- Job: second wheel of a servo's train. It turns over a fixed hood and carries its own pinion on top. Heights in mm from the gearbox deck.
- Hood inside it: 5.8 wide and 6.5 long at its foot, reaching 3.6 from the axis at most; top at 4.75.
- Driven 48:10 at 8.8 centres by a pinion with 10 teeth, module 0.3, 20 degrees, shift +0.4, tip 3.8, from 1.5 to 3.45.
- On that same axis: a 15.3 wheel with its top at 1.5, a 7.1 pinion from 3.5 to 7.45, and a 14.15 wheel above.
- Own pinion: toothed end from 4.9 to 7.0, 10 teeth, 4.3 across the tips, under a 5.0 shoulder.
- 0.23 N m at stall, 602 rpm running.
- 200,000 pieces a year, greased.

The driving pinion lies low and the wheel's own pinion sits above the hood, so the wheel becomes a drum: teeth at its foot, the joint in its roof.

The 7.1 pinion alongside limits the drum to 10.1 across, with 0.2 between them. A hollow of 7.6 clears the hood by at least 0.2 and leaves a wall of 1.25. The drum is 5.1 high, and its hollow ends 0.35 above the hood.

The toothed rim is 1.2 thick, and stall puts 0.23 / 0.0072 = 32 N on it. It fits between the wheel below and the pinion above, with 0.4 to each.

The roof is 1.9 thick, with ten notches that key the pinion's teeth and press on their tips by 0.03. The pinion's end stands 0.2 below the roof, so the drum itself never rubs. The piece is turned, broached and hobbed in 16MnCr5. The rim is case-hardened, while the top is masked so that the notches stay tough for the press.

CAD program (CadQuery, mm):

```python
"""Drum wheel. z = 0 is its toothed underside, 1.9 above the gearbox deck."""

import math
import cadquery as cq

pressure_angle, backlash = 20, 0.02
module, count, shift, tip_d = 0.3, 48, -0.15, 14.9
root_d = module * (count - 2.5 + 2 * shift)
pinion_count = 10
spigot_d = 4.3  # the end that is turned down and pressed, teeth and all, into the wheel
notch_w = 0.73  # of the wheel's notches, just wider than the teeth
second_t = 1.2
drum_d, drum_h, drum_chamfer = 10.1, 5.1, 0.4
drum_bore, drum_roof = 7.6, 1.9
notch_depth, notch_r, spigot_press = 0.3, 0.1, 0.03  # the notches in the wheels' bores key the pinions, and grip them by their floors


def polar(r, angle):
    return r * math.cos(angle), r * math.sin(angle)


def half_tooth(r):
    """Half the angle that an involute tooth takes up at radius r."""
    alpha = math.radians(pressure_angle)
    pitch_r = module * count / 2
    thickness = module * (math.pi / 2 + 2 * shift * math.tan(alpha)) - backlash
    beta = math.acos(min(1, pitch_r * math.cos(alpha) / r))
    return thickness / (2 * pitch_r) + math.tan(alpha) - alpha - math.tan(beta) + beta


def gear_outline():
    """Involute teeth with rounded roots, one tooth on +x."""
    foot, tip, pitch = root_d / 2 + module / 4, tip_d / 2, 2 * math.pi / count
    radii = [foot + (tip - foot) * k / 5 for k in range(6)]
    outline = cq.Workplane("XY").moveTo(*polar(foot, -half_tooth(foot)))
    for k in range(count):
        rise, fall = ([polar(r, k * pitch + side * half_tooth(r)) for r in radii] for side in (-1, 1))
        outline = (
            outline.spline(rise[1:], includeCurrent=True)
            .threePointArc(polar(tip, k * pitch), fall[-1])
            .spline(fall[-2::-1], includeCurrent=True)
            .threePointArc(polar(root_d / 2, (k + 0.5) * pitch), polar(foot, (k + 1) * pitch - half_tooth(foot)))
        )
    return outline.close()


def notched_bore(height):
    """A wheel's bore: one notch for each tooth of the pinion's spigot. The round tip bears on the middle of the floor, away from its corners."""
    notch_floor = (spigot_d - spigot_press) / 2
    notches = (
        cq.Workplane("XY")
        .polarArray(notch_floor - notch_depth, 0, 360, pinion_count)
        .rect(2 * notch_depth, notch_w)
        .extrude(height)
        .edges("|Z")
        .fillet(notch_r)
    )
    return cq.Workplane("XY").circle(spigot_d / 2 - notch_depth).extrude(height).union(notches)


drum = cq.Workplane("XY").circle(drum_d / 2).extrude(drum_h).faces(">Z").edges().chamfer(drum_chamfer)

result = (
    gear_outline()
    .extrude(second_t)
    .union(drum)
    .cut(cq.Workplane("XY").circle(drum_bore / 2).extrude(drum_h - drum_roof))
    .cut(notched_bore(drum_h))
)
```
